The user of a toy quadcopter changes its 14 g battery by hand through the belly, and this door, 200,000 a year, carries the loose cell in flight. Taking the floor under the craft's middle as datum, with y to the tail, the belly is 1 mm thick with its outer face at z = 3.5 and an opening 26 mm wide from y = -29.4 to 30.2, and open-topped troughs of 1.2 mm radius and 2.4 mm depth flank it on an axis at y = -28, z = 3.3, closed from above later. Behind the opening is a finger scoop 12 mm wide, whose 1 mm roof has its underside at z = 5.6 and is open as far as y = 34, with free room above it to z = 17; the door must swing through 180 degrees and open with one finger.

One ABS moulding contains hinge, plate and latch, so nothing can be lost and no spring is bought. The plate is 1.4 mm thick and 25.6 mm wide, with 2.1 mm pins that drop into the troughs. Two toes at its free end stop it on the belly's outer face.

A short straight latch would be too stiff in ABS. The room above allows a hairpin 11 mm wide and 1 mm thick that rises to nearly z = 16, so both legs and the bow share the bending. Two barbs catch 0.7 mm over the scoop's roof.

The finger tab meets the door's end after 2 mm, which limits the strain. At an estimated 4 N there, the bow sees 6 x 4 x 11 / (11 x 1²) = 24 MPa, which ABS bears. The tab ends flush with the belly, and a small lip between the barbs lifts the door.

The part in OpenSCAD (millimetres):

```openscad
// Battery door.

$fn = 96;

WALL = 1;
DRAFT = 1;
LEAST_DRAFT = 0.6;
LEAD_IN = 0.3;
PLAY = 0.15;  // between mouldings
SEAM_Z = 17;
BELLY_Z = 3.5;
FLOOR_Z = BELLY_Z + WALL;
CELL_W = 25;
CELL_ROOM = 0.5;
BAY_W = CELL_W + 2 * CELL_ROOM;
BAY_END = 30;
DOOR_T = 1.4;
DOOR_GAP = 0.2;
DOOR_Z = FLOOR_Z - DOOR_T;
DOOR_STOP_W = 6;
DOOR_STOP_L = 1.7;
HINGE_Y = -28;
HINGE_D = 2.1;
HINGE_PIN_L = 2.4;
HINGE_Z = (BELLY_Z + DOOR_Z) / 2;
HINGE_R = FLOOR_Z - HINGE_Z;
LATCH_W = 11;
LATCH_T = 1.8;
LATCH_GAP = 2;
HAIRPIN_T = 1;  // its spring; legs and bow share the bending
BOW_GAP = 1.8;
BOW_Z = 13.9;
LATCH_Y = BAY_END + LATCH_GAP + LATCH_T;
LATCH_PLAY = 0.2;
BARB_W = 2.3;
LATCH_BARB = 0.9;
LATCH_RAMP = 3;
NAIL_W = 5;  // a lip between the barbs, to lift the door by
NAIL_L = 0.9;
NAIL_T = 0.8;
SCOOP_Z = 5.6;
CATCH_Z = SCOOP_Z + WALL + LATCH_PLAY;

half = BAY_W / 2 - DOOR_GAP;
inner = BAY_END - HAIRPIN_T;
bow = BAY_END + (BOW_Z - FLOOR_Z) * tan(LEAST_DRAFT);
shoulder = LATCH_T - HAIRPIN_T;

// Points of an arc about [y, z], from angle a0 to a1.
function arc(y, z, r, a0, a1, steps = $fn / 2) =
    [for (i = [0:steps]) let (a = a0 + (a1 - a0) * i / steps) [y + r * cos(a), z + r * sin(a)]];

// A YZ profile, extruded from x0 to x1.
module along_x(x0, x1) {
    translate([x0, 0, 0])
        rotate([90, 0, 90])
            linear_extrude(height = x1 - x0)
                children();
}

module block(x0, x1, y0, y1, z0, z1) {
    translate([x0, y0, z0])
        cube([x1 - x0, y1 - y0, z1 - z0]);
}

module plate_and_knuckle() {
    along_x(-half, half) {
        translate([HINGE_Y, HINGE_Z])
            circle(r = HINGE_R);
        translate([HINGE_Y, DOOR_Z])
            square([BAY_END - HINGE_Y, DOOR_T]);
    }
    along_x(-half - HINGE_PIN_L, half + HINGE_PIN_L)
        translate([HINGE_Y, HINGE_Z])
            circle(d = HINGE_D);
}

// a hairpin spring, whose outer leg ends in the finger tab
module hairpin() {
    root = FLOOR_Z - DOOR_T / 2;  // sunk into the plate
    middle = bow + BOW_GAP / 2;
    polygon(concat(
        [[BAY_END, root], [inner, root], [inner, FLOOR_Z]],
        arc(middle, BOW_Z, BOW_GAP / 2 + HAIRPIN_T, 180, 0),
        [
            [LATCH_Y - shoulder, CATCH_Z + shoulder],
            [LATCH_Y, CATCH_Z],
            [LATCH_Y, BELLY_Z],
            [LATCH_Y - LATCH_T + PLAY / 2, BELLY_Z],
            [LATCH_Y - LATCH_T, CATCH_Z]
        ],
        arc(middle, BOW_Z, BOW_GAP / 2, 0, 180),
        [[BAY_END, FLOOR_Z]]
    ));
}

module barb() {
    polygon([
        [LATCH_Y - LATCH_T / 2, CATCH_Z],
        [LATCH_Y + LATCH_BARB, CATCH_Z],
        [LATCH_Y + LATCH_BARB, CATCH_Z + LEAD_IN],
        [LATCH_Y - LATCH_T / 2, CATCH_Z + LEAD_IN + LATCH_RAMP]
    ]);
}

// The latch's width, with sides that lean in above the floor.
module latch_envelope() {
    top = LATCH_W / 2 - (SEAM_Z - FLOOR_Z) * tan(DRAFT);
    translate([0, 2 * LATCH_Y, 0])
        rotate([90, 0, 0])
            linear_extrude(height = 2 * LATCH_Y)
                polygon([
                    [-LATCH_W / 2, 0],
                    [LATCH_W / 2, 0],
                    [LATCH_W / 2, FLOOR_Z],
                    [top, SEAM_Z],
                    [-top, SEAM_Z],
                    [-LATCH_W / 2, FLOOR_Z]
                ]);
}

module latch() {
    intersection() {
        union() {
            along_x(-LATCH_W, LATCH_W)
                hairpin();
            for (side = [0, 1])  // two barbs catch over the scoop's roof
                mirror([side, 0, 0])
                    along_x(LATCH_W / 2 - BARB_W, LATCH_W)
                        barb();
        }
        latch_envelope();
    }
    block(-NAIL_W / 2, NAIL_W / 2, LATCH_Y - LATCH_T / 2, LATCH_Y + NAIL_L, BELLY_Z, BELLY_Z + NAIL_T);
}

union() {
    plate_and_knuckle();
    latch();
    for (side = [0, 1])  // two toes stop it on the belly
        mirror([side, 0, 0])
            block(half - DOOR_STOP_W, half, BAY_END - DOOR_STOP_L, BAY_END + DOOR_STOP_L, BELLY_Z - WALL, BELLY_Z);
}
```
